A sprayer's front bumper stands on two bent steel tubes, 32 mm in diameter, with their axes 296 mm apart. Their lower ends slide between two chassis plates 332 mm apart, which leaves only 2 mm a side, so something must tie the tubes together low down and hold that spacing during welding and handling. The tie sits 65 mm behind the bumper bar's axis, where the tubes curve from upright to level and their axes are about 214 mm below the bar. The chassis nose is 18 mm behind the tie's front face, and a control box begins 18 mm above the tubes' axes there. Pushes on the bar go through the tubes to the chassis, not through this piece. It is hosed down daily; 400 a year.

The spacing of the tubes is the whole task, so the plate's length is made to set it: 296 - 32 = 264 mm, the clear distance between them. Butted between the tubes and welded at both ends, it works as its own gauge.

I cut it by laser from 5 mm S235, the same steel as the tubes, and powder coat it with the finished bumper. Laser cutting holds the length far closer than the 2 mm of play at each chassis plate.

It is 36 mm high, a little more than the tube. Each straight end meets the round tube at mid height and is welded there. Standing upright, 5 mm thick, it leaves 13 mm to the chassis nose and stays below the control box. The corners are rounded by 3 mm. No fold or hole is needed.

The part in FreeCAD (millimetres):

```python
"""Bumper plate. Joins the two stays, the bumper's upright tubes, in front of the chassis nose.

x runs rearward from the axis of the track sprockets, y to the right from the machine's middle, z up from the floor.
The bumper bar's axis lies at x = -424, z = 496.
"""

import FreeCAD as App
import Part
from FreeCAD import Vector

SIDE_T = 4
CHASSIS_Y = 170
INNER_Y = CHASSIS_Y - SIDE_T
TUBE_D = 32
STAY_PLAY = 2
STAY_Y = INNER_Y - STAY_PLAY - TUBE_D / 2
BUMPER_PLATE_X, BUMPER_PLATE_Z, BUMPER_PLATE_T = -359, (262, 298), 5

half = STAY_Y - TUBE_D / 2
z0, z1 = BUMPER_PLATE_Z
plate = Part.makeBox(BUMPER_PLATE_T, 2 * half, z1 - z0, Vector(BUMPER_PLATE_X, -half, z0))
plate = plate.makeFillet(3, [e for e in plate.Edges if abs(e.Vertexes[0].X - e.Vertexes[-1].X) > 1])

result = plate
Part.show(result)
```
